Two steel pins carry the moving parts of a hand-held lighter, and each needs a stop at its open end so that it can't slide out of the body. The pin is 2.4 mm across and lies in a 2.45 mm bore. Its end stands 0.1 mm above the floor of a 3.5 mm spot face, and that 0.1 mm must remain as end play once the stop is tight. The pin is tapped M1.6 x 0.35 from 0.7 to 3.7 mm deep and drilled to 4.8 mm. The stop sits on the lighter's flank, where it is seen and the fingers rub over it; it takes only light endwise pushes. 200,000 are needed a year.

The stop has to seat on the pin and not on the body, or the end play is lost. A small screw does this: its flat underside lands on the pin's end, and its 3.3 mm head overlaps the 2.45 mm bore by 0.4 mm all round while still entering the 3.5 mm spot face. The head is a low dome, 0.9 mm high, because fingers pass over it, with a slot 0.4 mm wide and 0.45 mm deep.

The shank is 3 mm long and meets the pin's thread over about 2.1 mm, six pitches, without reaching the end of the tapping. At 200,000 a year I cold-head it from C10C steel wire and roll the thread. The short neck under the head stays at the blank's 1.37 mm, since the rolling dies can't run the thread right up to the head. Nickel protects it from sweat. The parts that swing on the pin can drag it round and work the screw loose, so a drop of thread lock goes on the thread at assembly.

The model, in OpenSCAD:

```openscad
// Pivot screw.

$fn = 96;

HEAD_D = 3.3;
HEAD_H = 0.9;
HEAD_RIM = 0.35;
HEAD_SLOT = 0.4;
HEAD_SLOT_DEEP = 0.45;
PIVOT_THREAD = 1.6;
PIVOT_PITCH = 0.35;
PIVOT_SCREW_L = 3;
PIVOT_BLANK = PIVOT_THREAD - 0.65 * PIVOT_PITCH;
TANK_D = 16;
EDGE = 0.2;
EPS = 0.01;

module rod(d, z0, z1) {
    translate([0, 0, z0]) cylinder(d = d, h = z1 - z0);
}

module slot(width, deep, z) {
    translate([0, 0, z]) cube([TANK_D, width, 2 * deep], center = true);
}

module domed_head() {
    rise = HEAD_H - HEAD_RIM;
    dome_r = (pow(HEAD_D / 2, 2) + pow(rise, 2)) / (2 * rise);
    dome_angle = asin(HEAD_D / 2 / dome_r);
    steps = 16;
    dome = [
        for (i = [0 : steps])
            let (a = dome_angle * i / steps)
            [dome_r * sin(a), HEAD_H - dome_r * (1 - cos(a))]
    ];

    difference() {
        rotate_extrude()
            polygon(concat([[0, 0]], dome, [[HEAD_D / 2, 0]]));
        slot(HEAD_SLOT, HEAD_SLOT_DEEP, HEAD_H);
    }
}

module thread() {
    hull() {
        rod(PIVOT_THREAD, -PIVOT_SCREW_L + EDGE, -PIVOT_PITCH);
        rod(PIVOT_THREAD - 2 * EDGE, -PIVOT_SCREW_L, -PIVOT_PITCH);
    }
}

union() {
    domed_head();
    rod(PIVOT_BLANK, -PIVOT_PITCH - EPS, EPS);
    thread();
}
```
